The shaft of a servo motor carries the rotor, a belt wheel and an encoder hub; 6,000 a year. Stations are in mm behind the mounting face, with minus in front. Bearings of 20 mm bore at 10 to 24 and 15 mm bore at 134 to 145 support it, the front one kept from sliding forward by a 20 mm circlip. A rotor core and its end rings, bored 22 H6, sit at 47 to 115. A lip seal for 16 mm runs at -2.5 to 4.5. The wheel has a 1:10 taper bore, 15.95 mm at -18.5 and 13.05 mm at -47.5, a 5 × 5 × 20 key and an M10 × 1.25 nut ending at -54.5. The hub, bored 10 H7, reaches from 145 to 170.65, with a set screw at 164.5 in line with the key. The belt loads the shaft with 390 N at -38, 147 N of thrust and 7.35 N m, at up to 4000 rpm.

Everything slides on from one end or the other, so diameters fall both ways from a 26 mm collar. The collar stops the front bearing on one side and the rotor on the other. A 19 mm neck gives the rear bearing a 2 mm shoulder.

I turn the shaft from C45, harden the seal track by induction and grind the seats. Reliefs 2 mm wide and 0.25 mm deep let the grinding wheel run out. The one at 5.2 to 7.2 mm leaves 15.5 mm, the section that the belt's pull stresses most: 390 × 45.2 / 366 = 48 MPa in bending, low for this steel.

The rotor seat is 22.035 mm, at least 0.013 mm tight in the core, so it drives without a key. The taper ends at -46, short of the wheel's front face, so that the nut pulls on the wheel and not on the shaft. A flat 0.5 mm deep, in line with the keyway, sets the hub's angle.

The part in CadQuery (millimetres):

```python
"""Shaft."""

import math
import cadquery as cq

DRAFT = 1.5
LEAD_IN = 0.5
SHEET_T, SHEETS = 0.5, 120
STACK_AT, STACK_L = 51, SHEETS * SHEET_T
STACK_END = STACK_AT + STACK_L
YOKE_BORE = 22
YOKE_PRESS = 0.035
RING_T = 4
FRONT_BEARING, REAR_BEARING = (20, 47, 14, 4.3), (15, 35, 11, 3.2)  # 6204, 6202: bore, outside, width, a ring's wall
FRONT_BEARING_AT, REAR_BEARING_AT = 10, 134
COLLAR_AT, REAR_SEAT_AT = FRONT_BEARING_AT + FRONT_BEARING[2], REAR_BEARING_AT + REAR_BEARING[2]
JOURNAL_PRESS = 0.01  # k5
CLIP_GROOVE_D = 19
CLIP_GROOVE_W = 1.3
CLIP_EDGE = 1.5
SHAFT_D = 16
TAPER, TAPER_AT, TAPER_L = 0.1, -18, 28
THREAD_D = 10
THREAD_L = 12
THREAD_RELIEF = (8.2, 2.5)
NOSE_AT = TAPER_AT - TAPER_L - THREAD_L
STEP_AT = FRONT_BEARING_AT - CLIP_GROOVE_W - CLIP_EDGE
COLLAR_D, NECK_D, TAIL_D, TAIL_PLAY, TAIL_AT, SHAFT_END_AT = 26, 19, 10, 0.01, REAR_SEAT_AT - 0.5, 171
FLAT_AT, FLAT_L, FLAT_DEPTH = 164.5, 6, 0.5  # in line with the keyway; it clocks the disc's hub
RELIEF_W, RELIEF_DEPTH, CENTRE_D = 2, 0.25, 4
KEY_W = 5
KEY_L = 20
KEY_AT = -32
KEY_FLOOR = 4.3
SET_SCREWS_R = {90: (TAIL_D - TAIL_PLAY) / 2 - FLAT_DEPTH, 0: (TAIL_D - TAIL_PLAY) / 2}  # angle, and where the tip bears: on the flat, on the round


def lean(height, angle=DRAFT):
    return height * math.tan(math.radians(angle))


def turned(points):
    """A round body, from its half section through (radius, z)."""
    return cq.Workplane("XZ").polyline(points).close().revolve(360, (0, 0, 0), (0, 1, 0))


FRONT_JOURNAL, REAR_JOURNAL = FRONT_BEARING[0] + JOURNAL_PRESS, REAR_BEARING[0] + JOURNAL_PRESS
YOKE_SEAT, YOKE_SEAT_AT, YOKE_SEAT_END = YOKE_BORE + YOKE_PRESS, STACK_AT - RING_T, STACK_END + RING_T + 1
TAPER_END_AT, TAPER_END_D = TAPER_AT - TAPER_L, SHAFT_D - TAPER * TAPER_L
FRONT_GROOVES = [(THREAD_RELIEF[0], TAPER_END_AT - THREAD_RELIEF[1], THREAD_RELIEF[1]), (SHAFT_D - 2 * RELIEF_DEPTH, STEP_AT - RELIEF_W, RELIEF_W),
                 (CLIP_GROOVE_D, FRONT_BEARING_AT - CLIP_GROOVE_W, CLIP_GROOVE_W), (FRONT_BEARING[0] - 2 * RELIEF_DEPTH, COLLAR_AT - RELIEF_W, RELIEF_W)]
REAR_GROOVES = [(YOKE_BORE - 2 * RELIEF_DEPTH, YOKE_SEAT_AT, RELIEF_W), (REAR_BEARING[0] - 2 * RELIEF_DEPTH, REAR_BEARING_AT, RELIEF_W),
                (TAIL_D - 2 * RELIEF_DEPTH, TAIL_AT, RELIEF_W)]


def shaft_front(stock=0):
    """(radius, station) from the nose to the collar; stock is left on what is ground."""
    thread, journal = THREAD_D / 2, FRONT_JOURNAL / 2 + stock
    return [(thread - 0.9, NOSE_AT), (thread, NOSE_AT + 0.9), (thread, TAPER_END_AT), (TAPER_END_D / 2 + stock, TAPER_END_AT), (SHAFT_D / 2 + stock, TAPER_AT),
            (SHAFT_D / 2 + stock, STEP_AT), (journal - LEAD_IN, STEP_AT), (journal, STEP_AT + LEAD_IN), (journal, COLLAR_AT),
            (COLLAR_D / 2 - 0.3, COLLAR_AT), (COLLAR_D / 2, COLLAR_AT + 0.3)]


def shaft_rear(stock=0):
    """(radius, station) from the tail to the collar."""
    tail, journal, seat = (TAIL_D - TAIL_PLAY) / 2 + stock, REAR_JOURNAL / 2 + stock, YOKE_SEAT / 2 + stock
    return [(tail - LEAD_IN, SHAFT_END_AT), (tail, SHAFT_END_AT - LEAD_IN), (tail, TAIL_AT), (journal - LEAD_IN, TAIL_AT), (journal, TAIL_AT - LEAD_IN),
            (journal, REAR_BEARING_AT), (NECK_D / 2, REAR_BEARING_AT), (NECK_D / 2, YOKE_SEAT_END + 1), (seat - stock - LEAD_IN, YOKE_SEAT_END + 1), (seat, YOKE_SEAT_END),
            (seat, YOKE_SEAT_AT), (COLLAR_D / 2 - 0.3, YOKE_SEAT_AT), (COLLAR_D / 2, YOKE_SEAT_AT - 0.3)]


centre = lean(CENTRE_D / 2, 60)
shaft = turned([(0, NOSE_AT + centre), (CENTRE_D / 2, NOSE_AT), *shaft_front(), *shaft_rear()[::-1], (CENTRE_D / 2, SHAFT_END_AT), (0, SHAFT_END_AT - centre)])
for d, start, width in FRONT_GROOVES + REAR_GROOVES:
    shaft = shaft.cut(turned([(d / 2, start), (COLLAR_D, start), (COLLAR_D, start + width), (d / 2, start + width)]))

keyway = (
    cq.Workplane(cq.Plane(origin=(0, KEY_FLOOR, KEY_AT), xDir=(0, 0, 1), normal=(0, 1, 0)))
    .slot2D(KEY_L, KEY_W)
    .extrude(KEY_W)
)
flat = (
    cq.Workplane("XY", origin=(0, SET_SCREWS_R[90], FLAT_AT))
    .box(TAIL_D, TAIL_D, FLAT_L, centered=(True, False, True))
)

result = shaft.cut(keyway).cut(flat)
```
